Gear blanks are clamped on this rotary table of a hobbing machine while the hob cuts them. Depths are measured down from its work face, radii from its axis.
- Work: to 800 mm diameter, and to 500 kg together with the customer's fixtures for 18 mm T-slots. The cut presses down with 7 kN at the work's rim.
- Saddle: flat ring way, radii 300 to 335, 67 deep.
- Bearing bush: tapered 1:10, 145.5 mm bore 230 deep, widening up to 88 deep; 0.02 mm play.
- Index wheel: 450 mm bore, top face 103 deep, eight M12 screws from below on a 490 mm circle.
- Retaining ring under the foot, 245 deep: four M8 screws on a 120 mm circle.
- The tailstock stands 348 mm from the axis. It is unbolted for work too large to clear it, as at 800 mm.
- Coolant must drain down through the middle, not into the oil bath inside the ring way.
- 60 a year.

Work of 800 mm overhangs any table that fits in front of the tailstock, so the bearing surface goes as far out as it can. The table rests on the ring way out to 333 mm radius. The cut at 400 mm then tips it with 7,000 x 0.067 = 470 N m, while 500 kg of work and fixtures holds it down with 4,900 x 0.333 = 1,630 N m. Under a light blank the retaining ring limits any lift.

It is cast in GJL-300 in a full mould, stress-relieved and turned; the face is scraped. The journal tapers 1:10, so raising the bush by 0.1 mm takes out 0.01 mm of play.

The 600 mm face has eight radial T-slots. At least 23 mm of iron is left under them.

A rim, 690 mm across, catches the coolant in a gutter. From there it runs along the slots, and four slanted 10 mm holes lead it into the 80 mm bore.

The model, in FreeCAD:

```python
"""Table."""

import math
import FreeCAD as App
import Part
from FreeCAD import Vector

X, Y, Z = Vector(1, 0, 0), Vector(0, 1, 0), Vector(0, 0, 1)


def ring(centre, axis, circle, count, start=45):
    """Places on a bolt circle about one of the main axes."""
    u, v = (Y, Z) if axis.x else (X, Z) if axis.y else (X, Y)
    angles = [math.radians(start + 360 * k / count) for k in range(count)]
    return [Vector(*centre) + (u * math.cos(a) + v * math.sin(a)) * (circle / 2) for a in angles]


TABLE_RUN = 0.02
SLIP = 0.02
BREAK = 0.5
INDEX_FACE = 44
INDEX_Z = 650
SADDLE_R = 335
SADDLE_TOP = 708
TABLE_D, RIM_D, TABLE_TOP, TABLE_BORE, TABLE_SLOTS, TABLE_JOURNAL, TABLE_FOOT = 600, 690, 775, 80, 8, 160, 530
TABLE_TAPER = 0.1
# d, length, seats, out, grip; seats: under the heads
RIM_SCREWS = (12, 40, ring((0, 0, INDEX_Z + 1), Z, 490, 8), Z * -1, 21)
RETAINER_SCREWS = (8, 20, ring((0, 0, TABLE_FOOT - 6), Z, 120, 4), Z * -1, 6)


def outline(corners, u=X, v=Z):
    """A face from corners (u, v) or (u, v, radius)."""
    points = [u * c[0] + v * c[1] for c in corners]
    bends = []
    for i, (p, c) in enumerate(zip(points, corners)):
        radius = c[2] if len(c) > 2 else 0
        if radius:
            a = (points[i - 1] - p).normalize()
            b = (points[(i + 1) % len(points)] - p).normalize()
            half = a.getAngle(b) / 2
            reach = radius / math.tan(half)
            middle = p + (a + b).normalize() * (radius / math.sin(half) - radius)
            bends.append((p + a * reach, middle, p + b * reach))
        else:
            bends.append((p,))
    edges = []
    for bend, following in zip(bends, bends[1:] + bends[:1]):
        if len(bend) == 3:
            edges.append(Part.Arc(*bend).toShape())
        edges.append(Part.LineSegment(bend[-1], following[0]).toShape())
    return Part.Face(Part.Wire(edges))


def mirrored(half):
    """An outline from its half at positive u."""
    return half + [(-c[0], *c[1:]) for c in reversed(half)]


def drilled(holes):
    """Cylinders for holes (start, way, diameter, depth)."""
    return [Part.makeCylinder(d / 2, depth, at, way) for at, way, d, depth in holes]


def tapped_depth(d, length, grip):
    """Half a diameter deeper than the tip."""
    return length - grip + d / 2


def tapped(*sets):
    """Tapped holes for sets of screws."""
    return drilled([(p - out * grip, out * -1, d, tapped_depth(d, length, grip))
                    for d, length, seats, out, grip in sets for p in seats])


TABLE_HUB_TOP = 690
WHEEL_SEAT = 450


def table_taper(z, play=0):
    """The radius of the table's bearing at a height over the floor."""
    return (TABLE_JOURNAL - play - (TABLE_HUB_TOP - z) * TABLE_TAPER) / 2


TABLE_SLOT, SLOT_START = mirrored([(9 + BREAK, 0), (9, -BREAK), (9, -18), (15, -18), (15, -30)]), 75  # DIN 650, 18
TABLE_DRAINS = [(App.Rotation(Z, turn).multVec(Vector(SLOT_START + 30, 0, -35)),
                 App.Rotation(Z, turn).multVec(Vector(-1, 0, -1).normalize()), 10, 100) for turn in range(0, 360, 90)]
DRAIN_SPOTS = [(at - way * 20, way, 16, 20) for at, way, *_ in TABLE_DRAINS]  # spot faces in the floors of the slots, square to the drill


def table_blank():
    r, rim, journal = TABLE_D / 2, RIM_D / 2, table_taper(SADDLE_TOP - 10, TABLE_RUN)
    way, wheel, foot = (z - TABLE_TOP for z in (SADDLE_TOP, INDEX_Z + INDEX_FACE / 2, TABLE_FOOT))
    profile = outline([
        (TABLE_BORE / 2, foot), (table_taper(TABLE_FOOT, TABLE_RUN), foot), (journal, way - 10), (125, way - 10),
        (135, way + 14, 8), (195, way + 14, 8), (203, wheel - 30), ((WHEEL_SEAT - SLIP) / 2, wheel - 30),
        ((WHEEL_SEAT - SLIP) / 2, wheel), (265, wheel), (268, way), (SADDLE_R - 2, way), (SADDLE_R - 2, way + 2),
        (rim, way + 2, 1), (rim, -3, 2), (rim - 9, -3, 2), (rim - 11, -36, 6), (r, -36, 4), (r, -BREAK), (r - BREAK, 0),
        (50 + BREAK, 0), (50, -BREAK), (50, -12), (TABLE_BORE / 2 + BREAK, -12), (TABLE_BORE / 2, -12 - BREAK)])
    return profile.revolve(Vector(0, 0, 0), Z, 360)


def make_table():
    """z = 0 on its face. It runs on the saddle's flat ring way, centred by its taper journal. Its rim catches the coolant, which drains along the slots into the bore."""
    table = table_blank()
    slot = outline(TABLE_SLOT, Y, Z).translated(X * SLOT_START).extrude(X * (TABLE_D / 2 + 2 - SLOT_START))
    table = table.cut([slot.rotated(Vector(0, 0, 0), Z, 360 * k / TABLE_SLOTS) for k in range(TABLE_SLOTS)])
    table = table.cut(drilled(DRAIN_SPOTS + TABLE_DRAINS))
    table = table.cut([hole.translated(Z * -TABLE_TOP) for hole in tapped(RIM_SCREWS, RETAINER_SCREWS)])
    return table.removeSplitter()


result = make_table()
Part.show(result)
```
